A welding robot carries its wire spool on the side of its turret, and this part holds the spool and the start of the wire's conduit. The turret offers a vertical pad with two M8 threads, 60 mm apart on a level line. From the point midway between them, the spool's axis stands 38 mm up and 22 mm to the rear, square to the pad; its hub is drawn on by one M6 screw that reaches in 6 mm. The conduit's insulating plate lies flat 209 mm up. Its insulating Ø12 bush, which keeps the live wire off metal, passes through 128 mm to the rear and 51 mm out, between two M3 screws 26 mm apart. Spool, hub and a Ø326 cover weigh 7 kg, centred 68 mm out from the pad. Yearly need: 300.

Two seats at right angles, one for the hub and one for the conduit, suggest a single strip with one bend. It is laser cut from 6 mm S355, bent, tapped and powder coated.

The thickness comes from the hub screw, which gets six turns of M6 thread in the plate itself. Strength is no issue: 7 kg at 68 mm makes 4.7 N m, about 10 MPa across the row of M8 holes.

From the pad an arm climbs to the rear, narrows to about 40 mm and turns outward in a tab. The bend lies about 180 mm from the spool's axis, so the tab clears the 163 mm radius of the cover. The hole for the bush is Ø13, so that the insulating plate alone locates it. Two Ø3.4 holes beside it take the insulating plate's screws.

The model, in CadQuery:

```python
"""Spool bracket. x points up, y to the robot's front and z out from the pad; the point midway between the M8 threads is at (350, 0, 0)."""

import math
import cadquery as cq

CLEAR = {2.5: 2.9, 3: 3.4, 4: 4.5, 5: 5.5, 6: 6.6, 8: 9, 10: 11, 12: 13.5, 16: 18}

T = 6
RADIUS = 1.5 * T
K = 0.43
ROUNDING = 4

SPOOL_SCREWS = [(-30, 350), (30, 350)]
SPOOL_SPOT = (-22, 388)
BUSH_D = 12  # of the bush that keeps the live wire off the bracket
GUIDE_X, GUIDE_BEND = -128, 553
GUIDE_SCREWS = [(GUIDE_BEND + 32, GUIDE_X), (GUIDE_BEND + 58, GUIDE_X)]

ALLOWANCE = math.radians(90) * (RADIUS + K * T)
BEND_START = GUIDE_BEND - ALLOWANCE / 2
OUTER = RADIUS + T


def folded(x):
    """The height at which a spot x of the blank lies after bending."""
    return OUTER + x - (GUIDE_BEND + ALLOWANCE / 2)


# flat stretch, up to the start of the bend
plate = (
    cq.Workplane("XY")
    .polyline([
        (336, -50),
        (336, 46),
        (372, 46),
        (420, 0),
        (GUIDE_BEND - 36, GUIDE_X + 20),
        (BEND_START, GUIDE_X + 20),
        (BEND_START, GUIDE_X - 20),
        (GUIDE_BEND - 44, GUIDE_X - 20),
        (380, -58),
    ])
    .close()
    .extrude(T)
    .edges("|Z").edges("not >X").fillet(ROUNDING)
    .faces(">Z").workplane(origin=(0, 0, 0))
    .pushPoints([s[::-1] for s in SPOOL_SCREWS]).hole(CLEAR[8])
    .faces(">Z").workplane(origin=(0, 0, 0))
    .pushPoints([SPOOL_SPOT[::-1]]).hole(6)  # drilled and tapped afterwards
)

# bend and upright stretch for the guide
top = folded(GUIDE_BEND + 74)
c = math.sqrt(0.5)
flange = (
    cq.Workplane("XZ", origin=(BEND_START, GUIDE_X + 20, 0))
    .moveTo(0, 0)
    .threePointArc((OUTER * c, OUTER - OUTER * c), (OUTER, OUTER))
    .lineTo(OUTER, top)
    .lineTo(RADIUS, top)
    .lineTo(RADIUS, OUTER)
    .threePointArc((RADIUS * c, OUTER - RADIUS * c), (0, T))
    .close()
    .extrude(40)
    .edges("|X and >Z").fillet(ROUNDING)
    .faces(">X").workplane(origin=(0, 0, 0))
    .pushPoints([(y, folded(x)) for x, y in GUIDE_SCREWS]).hole(CLEAR[3])
    .faces(">X").workplane(origin=(0, 0, 0))
    .pushPoints([(GUIDE_X, folded(GUIDE_BEND + 45))]).hole(BUSH_D + 1)
)

result = plate.union(flange)
```
